The small motors of our quadcopter lose about 5 W each in hover. Please design a part that leads this heat out into the air which the propeller draws down past the motor.

It is clamped between the flat arm above and the motor's mounting face below. Everything is measured from the motor's axis. The motor's base is 17 mm across, with four M2 screws on a 12 mm circle, 45° off the arm. A 4 mm clip on the shaft turns in a recess at the centre of the mounting face. The leg round the motor begins at a radius of 17.8 mm. Its cap over the arm's end reaches 12.7 mm to each side of the arm's middle line, and down to 0.2 mm above the part.

Each millimetre of thickness hangs the motor a millimetre lower, and takes it from the 10 mm that the legs can spring in a fall. Mass counts too. Quantity: 400 a year.

Thickness costs leg travel, so the cooling surface has to spread sideways. A flat ring does that: 35 mm across, which leaves 0.3 mm to the leg, and 1.5 mm thick.

6061-T6 conducts well and is light. The ring is laser-cut from sheet, deburred and anodised clear.

24 slots, 2.1 mm wide, open at the rim and let the draught pass between the ribs where the leg's cap leaves them free. Every second slot runs further in. At full depth all round, the ribs would become too thin at their roots; as cut they keep about 0.9 mm. The deepest slots end at a radius of 8.55 mm, just outside the motor's 8.5 mm base, so the base keeps full contact but for its screw holes and centre.

Air falls straight through chiefly at the two sides of the arm, where about half of the slots reach out past the cap, by 17.5 − 12.7 = 4.8 mm at most. The cap and the arm roof the rest, which the air sweeps only from below. Before the batch is cut, a hover with the legs on must show that the motors stay within their maker's temperature limit.

Rib tips are rounded by 0.9 mm. A 6 mm hole clears the shaft clip, and four 2.4 mm holes pass the screws.

CAD program (build123d, mm):

```python
"""Cooling ring."""

import math
from build123d import *

M2_CLEAR = 2.4
PAD_HOLE = 6
MOTOR_PCD = 12
COOLER_D, COOLER_T, RIBS, RIB_GAP, RIB_TIP = 35, 1.5, 24, 2.1, 0.9
RIB_ROOTS = (11.6, 9.6)  # every second gap runs further in


def corners(x, y):
    return [(x, y), (-x, y), (-x, -y), (x, -y)]


MOTOR_HOLES = corners(MOTOR_PCD / 2 * math.cos(math.pi / 4), MOTOR_PCD / 2 * math.sin(math.pi / 4))

with BuildPart() as ring:
    with BuildSketch() as plan:
        Circle(COOLER_D / 2)
        for k, root in enumerate(RIB_ROOTS):
            with PolarLocations(root + COOLER_D / 8, RIBS // 2, start_angle=k * 360 / RIBS):
                SlotCenterToCenter(COOLER_D / 4, RIB_GAP, mode=Mode.SUBTRACT)
        fillet([v for v in plan.vertices() if math.hypot(v.X, v.Y) > COOLER_D / 2 - 0.01], RIB_TIP)
        Circle(PAD_HOLE / 2, mode=Mode.SUBTRACT)
        with Locations(*MOTOR_HOLES):
            Circle(M2_CLEAR / 2, mode=Mode.SUBTRACT)
    extrude(amount=COOLER_T)

result = ring.part
```
